In a pool cleaner, this frame carries a fine mesh across the top of the debris tray, and the owner lifts it out by hand to rinse it. The tray's rim is at z 66 over the pool floor and measures 335 x 271 mm over walls 3.5 mm thick, with rounded ends. Its sides step in to y ±127.6 over x ±67.5, and wheel wells reach in to y ±92.7 over x ±27. A central collar, 53.4 mm in outer radius, must stay open. Two drain pipes need free openings, one at x 97 to the end wall and y 25 to 75, the other turned by 180°. The end walls have catch windows at z 54.5 to 58.7, centred 18 mm off the middle, on the same side as the drain pipe at that end. The cover presses down on the edge at z 69, except where the sides step in. Water flows upward, and a blocked mesh can load the frame with 3 kPa. Some 60,000 a year are wanted.

The owner bends the catches at every rinse, so I choose polypropylene, which flexes without cracking. It is moulded in one piece with its catches and grips, and the mesh is fixed underneath, where the dirt stays.

The frame is 3 mm thick, which fills the height between rim and cover. Bars 4 mm wide divide it into windows of roughly 75 mm. Ribs 12 mm high stand on the upper, clean side. With 80 mm of blocked mesh and both ends held, a rib 112 mm long carries 0.24 x 112² / 8 = 380 N mm, or about 5 MPa. The frame as a whole is held only at its edge, and not even there where the sides step in. It is stressed more, and along those sides it can lift off the rim and let dirt past, so it must be tested for both with the mesh blocked.

A ring under the frame fits round the collar with 0.3 mm of room at its root, and tabs inside the tray's walls centre the rest. Over the drain pipes the frame is open but for one 4 mm bar across each, which takes about 6% of the opening, with a border for the mesh. At each end a tab 17 mm high gives the fingers a grip.

Above each catch the frame is closed to its full 3 mm, and a slide in the mould forms the hook from outside. A slot there would let a mould without slides form the hook, but it would leave a gap of 1 x 7 mm beside the tray's wall, through which dirt would get past the mesh.

CAD program (build123d, mm):

```python
"""Filter frame."""

import math
from build123d import *

SHELL = 3.5
DRAFT, RIB_DRAFT = 1, 0.6
GAP = 0.3  # between mouldings that meet or run
SIDES = (1, -1)
SWELL_LENGTH = 62
RECESS_HALF = 67.5
RECESS_Y = 127.6
BOTTOM_Z, RIM_Z = 12, 66
TRAY = [(BOTTOM_Z, 146, 146, 115.5, 4.3), (13.2, 152.5, 152.5, 121.5, 4.3), (17, 158.5, 158.5, 126.3, 4.3), (25, 162.3, 162.3, 129.5, 4.3), (38, 164.7, 164.7, 132, 4.3), (52, 166.3, 166.3, 133.9, 4.2), (RIM_Z, 167.3, 167.3, 135.4, 4.2)]
COLLAR_R = 50.7
DOWNPIPE = (97, 175, 25.3, 75, 5)
FILTER_T = 3
FILTER_RIB = 12
CLICK_Y = 18
CLICK_WIDTH = 7
CLICK_Z = 57.5
CLICK_X = 163.2
WELL_AT_RIM = (27.3, 92.7)  # half length and inner face of a wheel well; the mesh wipes it, so that no dirt passes by


def both(corners):
    """Corners of one half, followed by their mirror images."""
    return [*corners, *((-u, *rest) for u, *rest in corners[::-1] if u)]


def outline(corners, grow=0, plane=Plane.XY):
    """Straight sides with round corners (u, v, radius), counter-clockwise, moved out by grow."""
    points, edges, ends = [Vector(u, v) for u, v, _ in corners], [], []
    for k, point in enumerate(points):
        a, b = (point - points[k - 1]).normalized(), (points[(k + 1) % len(points)] - point).normalized()
        turn = math.atan2(a.cross(b).Z, a.dot(b))
        out = Vector((a + b).Y, -(a + b).X).normalized()
        point = point + out * (grow / math.cos(turn / 2))
        radius = max(corners[k][2] + math.copysign(1, turn) * grow, 0.2) if corners[k][2] else 0
        reach = radius * abs(math.tan(turn / 2))
        ends.append((point - a * reach, point - out * math.copysign(radius, turn) * (1 / math.cos(turn / 2) - 1), point + b * reach))
    for k, (start, middle, end) in enumerate(ends):
        if corners[k][2]:
            edges.append(Edge.make_three_point_arc(start, middle, end))
        edges.append(Edge.make_line(end, ends[(k + 1) % len(ends)][0]))
    return plane * Wire(edges)


def box(x0, x1, y0, y1, radius=0):
    (x0, x1), (y0, y1) = sorted((x0, x1)), sorted((y0, y1))
    return [(x0, y0, radius), (x1, y0, radius), (x1, y1, radius), (x0, y1, radius)]


def drafted(corners, start, end, draft=DRAFT, grow=0, plane=Plane.XY):
    """An outline drawn from start to end along the plane's normal, narrowing as it goes."""
    if not draft:
        return Solid.extrude(Face(outline(corners, grow, plane.offset(start))), plane.z_dir * (end - start))
    loss = abs(end - start) * math.tan(math.radians(draft))
    return Solid.make_loft([outline(corners, grow, plane.offset(start)), outline(corners, grow - loss, plane.offset(end))], ruled=True)


def post(d, start, end, draft=RIB_DRAFT):
    """A round boss or hole along z, d across at its end and wider toward its start."""
    plane, height = Plane((0, 0, start), x_dir=(1, 0, 0), z_dir=(0, 0, end - start)), abs(end - start)
    return Solid.make_cone(d / 2 + height * math.tan(math.radians(draft)), d / 2, height, plane) if draft else Solid.make_cylinder(d / 2, height, plane)


def profile(*points):
    """A half section (r, z) to be revolved about z."""
    return Face(Wire.make_polygon([(r, 0, z) for r, z in points]))


TWICE = [Rot(0, 0, 0), Rot(0, 0, 180)]


def ring(points):
    return Wire([Edge.make_spline(points, periodic=True, parameters=list(range(len(points) + 1)))])


def plan_points(z, front, rear, side, full, widening=0, swell=0, count=64):
    """A level outline between an ellipse (full = 2) and a rectangle."""
    points = []
    for k in range(count):
        c, s = math.cos(2 * math.pi * k / count), math.sin(2 * math.pi * k / count)
        r = (abs(c) ** full + abs(s) ** full) ** (-1 / full)
        x = (rear - front) / 2 + (rear + front) / 2 * r * c
        points.append((x, r * s * (side + widening * x / 100 + swell * math.exp(-(x / SWELL_LENGTH) ** 4)), z))
    return points


def body(rows):
    return Solid.make_loft([ring(plan_points(*row)) for row in rows])


def rim_row(z, less):
    return (z, *(size - less for size in TRAY[-1][1:4]), TRAY[-1][4])


def filter_outline(z, less, side_y, notch):
    """The tray's plan, less the recesses at the latches and the wheel wells."""
    with BuildSketch(Plane.XY.offset(z)) as sketch:
        add(Face(ring(plan_points(*rim_row(0, less)))))
        with Locations(*TWICE):
            add(Face(outline(box(-RECESS_HALF - less, RECESS_HALF + less, side_y, 150))), mode=Mode.SUBTRACT)
            add(Face(outline(box(-WELL_AT_RIM[0] - notch, WELL_AT_RIM[0] + notch, WELL_AT_RIM[1] - notch, 150))), mode=Mode.SUBTRACT)
    return sketch.sketch


top = RIM_Z + FILTER_T
catch = [(RIM_Z, CLICK_X - 2, 0), (RIM_Z, CLICK_X - 0.4, 0), (CLICK_Z + 1.5, CLICK_X - 0.3, 0), (CLICK_Z + 0.2, CLICK_X + 0.8, 0), (CLICK_Z - 0.2, CLICK_X + 0.8, 0), (CLICK_Z - 2.5, CLICK_X - 0.4, 0), (CLICK_Z - 2.5, CLICK_X - 1.7, 0)]
with BuildPart() as windows:
    extrude(filter_outline(RIM_Z, 14, 114, 9), FILTER_T)
    with Locations(*TWICE):  # open over each downpipe, within a border for the mesh
        add(drafted(box(*DOWNPIPE), RIM_Z, top, 0, 10), mode=Mode.SUBTRACT)
        add(drafted(box(*DOWNPIPE), RIM_Z, top, 0) & body([rim_row(RIM_Z - 1, 7), rim_row(top + 1, 7)]))
    with BuildSketch(Plane.XY.offset(RIM_Z)):
        Circle(COLLAR_R + 12)
        with GridLocations(0, 80, 1, 3):
            Rectangle(340, 4)
        Rectangle(340, 4)
        with GridLocations(76, 0, 4, 1):
            Rectangle(4, 280)
    extrude(amount=FILTER_T, mode=Mode.SUBTRACT)
with BuildPart() as frame:
    extrude(filter_outline(RIM_Z, 0.4, RECESS_Y - GAP, 0.4), FILTER_T)
    add(windows.part, mode=Mode.SUBTRACT)
    revolve(profile((COLLAR_R + 3.3, RIM_Z - 5), (COLLAR_R + 4.8, RIM_Z - 5), (COLLAR_R + 5, RIM_Z), (COLLAR_R + 3, RIM_Z)), Axis.Z)
    add(post(2 * COLLAR_R + 2.2, RIM_Z, RIM_Z + FILTER_T, 0), mode=Mode.SUBTRACT)
    with Locations(*TWICE):  # at each end a catch, a grip and stiffening ribs; tabs centre it in the tray
        add(drafted(box(CLICK_X - 1.8, CLICK_X + 0.1, -25, 8), RIM_Z, RIM_Z - 5, 3))
        # a slide in the mould forms each hook from outside, so that the frame stays closed above it
        add(drafted(catch, 0, 30, 0, plane=Plane.ZX) & drafted(box(150, 170, CLICK_Y - CLICK_WIDTH / 2, CLICK_Y + CLICK_WIDTH / 2), RIM_Z, 50, RIB_DRAFT))
        for s in SIDES:
            add(drafted(box(s * 80, s * 92, TRAY[-1][3] - SHELL - 5.2, TRAY[-1][3] - SHELL - 3.3), RIM_Z, RIM_Z - 5, 3))
            add(drafted(box(s * 38 - 1.1, s * 38 + 1.1, 40, 120), top, top + FILTER_RIB))
            add(drafted(box(38, 150, s * 80 - 1.1, s * 80 + 1.1), top, top + FILTER_RIB))
        add(drafted(box(112.9, 115.1, -112, 112), top, top + FILTER_RIB))
        add(drafted(box(112.9, 115.1, -22, 22), top, top + 18) & drafted(both([(24, RIM_Z, 0), (15, top + 17, 5)]), 110, 120, 0, plane=Plane.YZ))
        add(drafted(box(COLLAR_R + 5, 152, -1.1, 1.1), top, top + FILTER_RIB))
    revolve(profile((COLLAR_R + 4, top), (COLLAR_R + 6.2, top), (COLLAR_R + 6, top + FILTER_RIB), (COLLAR_R + 4.2, top + FILTER_RIB)), Axis.Z)

result = frame.part
```
